In the foot of a prosthetic knee's damper, a floating piston stores the oil that the entering rod displaces, with oil above it at 2.5 to 4.3 bar and a vented coil spring of 18 mm outside diameter below. Taking the bore's roof as datum, the aluminium bore is 20 mm across and a 4 mm drain port is centred 4 mm below the roof; a check valve's 6 mm inlet opens through the roof, centred 5 mm off the axis, and opposite it a relief valve's 6 mm outlet, centred 4.5 mm off, and the piston must shut neither; the piston works up to 8.2 mm downward from a rest 7 mm short of the roof, may rise to the roof itself, and its seal, a 17 x 1.5 mm O-ring, must never cross the port. An M4 rod from below holds it back during filling, and 1,500 a year are needed.

The O-ring would be cut if it rode over the drain's edge. The port's lower edge lies 6 mm below the roof, so I place the groove's upper side 8 mm below the piston's top. Even hard against the roof, the seal stays 2 mm short.

The top 4 mm is a nose of only 14 mm diameter. It makes the contact, while the space round it keeps oil connected to the port. The roof's two openings reach 8 and 7.5 mm from the axis, past the nose's 7 mm, so both stay partly open to that space.

The body is turned from 7075 and still needs hard anodising, since it slides in an aluminium bore. It is 19.92 mm across and 12 mm long. The groove's 17.6 mm root squeezes the 1.5 mm cord to 1.2 mm, a fifth. At 4.3 bar no back-up ring is needed.

The filling rod's hole is blind, drilled 8.5 mm deep from below, so it opens no path for oil.

The model, in CadQuery:

```python
"""Accumulator piston. Z = 0 is its underside and +Z points to the bore's roof, which lies at z = 19 when the piston is at rest."""

import math
import cadquery as cq

STORE_D = 20
STORE_PISTON_H = 12
STORE_NOSE = (14, 8)  # diameter and start; it meets the roof while the O-ring is still 2 short of the drain
FILL_ROD = 4
FIT = 0.04
BREAK = 0.3


def tan(angle):
    return math.tan(math.radians(angle))


def drilled(d, depth, tap):
    """A hole up from the origin, with the drill's point; tapped to the size tap, it is drawn at that size and three pitches shorter."""
    thread = depth - 3 * (tap - d)
    return (
        cq.Workplane("XZ")
        .polyline([(0, 0), (tap / 2, 0), (tap / 2, thread), (d / 2, thread), (d / 2, depth), (0, depth + d / 2 / tan(59))])
        .close()
        .revolve(360, (0, 0, 0), (0, 1, 0))
    )


STORE_GROOVE = (17.6, 2, 4)
FILL_ROD_HOLE = (3.3, 8.5, FILL_ROD)

nose_d, nose_z = STORE_NOSE
root, z0, z1 = STORE_GROOVE
groove = cq.Workplane("XY", origin=(0, 0, z0)).circle(STORE_D / 2 + 1).circle(root / 2).extrude(z1 - z0)

# It floats on its spring, vented behind, so its O-ring holds only the spring's 2.5 to 4.3 bar and has no back-up ring
piston = (
    cq.Workplane("XY")
    .circle(STORE_D / 2 - FIT)
    .extrude(nose_z)
    .edges("%CIRCLE")
    .chamfer(BREAK)
    .faces(">Z")
    .workplane(origin=(0, 0, nose_z))
    .circle(nose_d / 2)
    .extrude(STORE_PISTON_H - nose_z)
    .faces(">Z")
    .edges()
    .chamfer(BREAK)
    .cut(groove)
    .cut(drilled(*FILL_ROD_HOLE))
)

result = piston
```
